This shaft takes the torque of a gear motor to the pinion that drives a pool cleaner's wheel. It runs flooded in chlorinated water.

Measure along its axis from the inner end of the first bush, outward positive. Two acetal bushes with a 10.06 mm bore fill 0 to 10 and 11 to 21 mm. A moulded pinion, 15 mm pitch radius, stands from 21.5 to 33.9 mm. A moulded coupling ends at -0.5 mm. Pinion and coupling will get sockets to suit your shaft; each can hold it over 10 mm. The wheel's web leaves room out to 34.5 mm.

Torque is 1 N m rated and 2 N m at peak, in both directions. The coupling must slide on and off endwise, and the pinion is pushed on by hand tool. Two per machine, 60,000 a year.

Torque has to pass into plastic at both ends, without loose pieces. A flat does that. Each end has one, 10 mm long and 3 mm from the axis, which leaves a face nearly 8 mm wide. At the 2 N m peak the loaded half of it sees about 26 MPa on average, which moulded sockets can bear.

The diameter is 9.9 mm, for 0.16 mm of play in the bushes. The length is 42 mm, from -10.5 to 31.5 mm. The round part between the flats is 22 mm long and covers both bushes, so no edge of a flat runs in a bearing.

Stress hardly matters: 2 N m gives about 17 MPa in torsion at the flats. The material is chosen for the water, so it is 316 stainless, turned and parted off the bar, with both flats milled on the same side. Chamfers of 0.5 mm lead it into bushes and sockets.

The model, in CadQuery:

```python
"""Drive shaft. z runs outward from its inner end, which lies at -10.5 mm from the inner end of the first bush."""

import cadquery as cq

STUB_D = 9.9
STUB_FLAT = 3
STUB_END = 10
DRIVE_LENGTH = 42

length = DRIVE_LENGTH

flat = (
    cq.Workplane("XY")
    .box(STUB_D, 2 * STUB_D, STUB_END, centered=(False, True, False))
    .translate((STUB_FLAT, 0, 0))
)

shaft = (
    cq.Workplane("XY")
    .circle(STUB_D / 2)
    .extrude(length)
    .edges("%CIRCLE")
    .chamfer(0.5)
    .cut(flat)
    .cut(flat.translate((0, 0, length - STUB_END)))
)

result = shaft
```
